Holds a robot's camera behind the front panel, between two headlights. Take the camera's axis on the panel's inner face as datum; x across, y up, depth inward.

- Lamp housings: centred at x ±51, 34 mm wide, their flat backs at depth 20. M3 threads at x ±61, y ±14.
- Each lamp's lead comes out of an 8 mm hole at x ±40.5, y 0, and must not chafe.
- Camera: 42 x 42 mm, 60 g, its back at depth 36, with M3 threads there at x ±14, y 0. Its sockets are on the underside and must stay free.
- The battery's cradle begins at depth 58.
- In the rated 600 mm drop the machine stops at about 200 g, so the camera pushes down with about 120 N.
- Dry, inside the hull; 100 a year.

The lamps' backs are at depth 20 and the camera's at 36, so the part has to step back 16 mm and span from lamp to lamp. A hat section does that in one strip of 1.5 mm 5052-H32 with four bends, cut by laser.

The feet reach to x ±67, with 3.4 mm holes over the lamps' threads. The crown is 53 mm wide inside, which leaves 5.5 mm on each side of the camera, and holds it by two screws from behind.

The strip is 40 mm high. The hat is open above and below, so the sockets on the camera's underside stay clear. Its two webs stand edge-on to the 120 N of a drop, the direction in which they are stiffest.

Each foot has a 12 mm hole over the lamp's 8 mm lead hole. The sheet's edge is then 2 mm back from the hole all round, and a lead that runs straight inward does not rub on it. One that turns aside close behind the foot, flatter than about 37° to it, would lie on the cut edge, so each lead gets a sleeve where it passes the two holes.

CAD program (build123d, mm):

```python
"""Camera bracket. Its feet lie on z = 0, which is the lamps' backs (depth 20); z points inward."""

from build123d import *

CLEAR = {2.5: 2.9, 3: 3.4, 4: 4.5, 5: 5.5, 6: 6.6, 10: 11}
PORT_PITCH = 51
LAMP_L = 20
LAMP_WIRE_AT = 10.5
CAMERA_BACK = 36
CAMERA_SCREWS = 28
THIN, THIN_R = 1.5, 1.5  # inner sheet work
BRACKET_H, BRACKET_CROWN, BRACKET_W, BRACKET_SCREW, BRACKET_WIRE = 40, 56, 134, (10, 14), 12


def folded(plane, t, r, *points):
    """The section of a sheet t thick, bent with inner radius r along a middle line."""
    with BuildSketch(plane) as section:
        with BuildLine():
            FilletPolyline(*points, radius=r + t / 2)
        trace(line_width=t)
    return section.sketch


def lamp_back_holes():
    return [(BRACKET_SCREW[0], k * BRACKET_SCREW[1]) for k in (-1, 1)]


def bracket_screws():
    return [(k * (PORT_PITCH + x), y) for k in (-1, 1) for x, y in lamp_back_holes()]


crown, wall = CAMERA_BACK - LAMP_L + THIN / 2, (BRACKET_CROWN - THIN) / 2
with BuildPart() as bracket:
    extrude(folded(Plane.XZ, THIN, THIN_R, (-BRACKET_W / 2, THIN / 2), (-wall, THIN / 2), (-wall, crown), (wall, crown), (wall, THIN / 2), (BRACKET_W / 2, THIN / 2)), BRACKET_H / 2, both=True)
    with Locations(*bracket_screws(), *[(k * CAMERA_SCREWS / 2, 0) for k in (-1, 1)]):
        Hole(CLEAR[3] / 2)
    with Locations(*[(k * (PORT_PITCH - LAMP_WIRE_AT), 0) for k in (-1, 1)]):
        Hole(BRACKET_WIRE / 2)

result = bracket.part
```
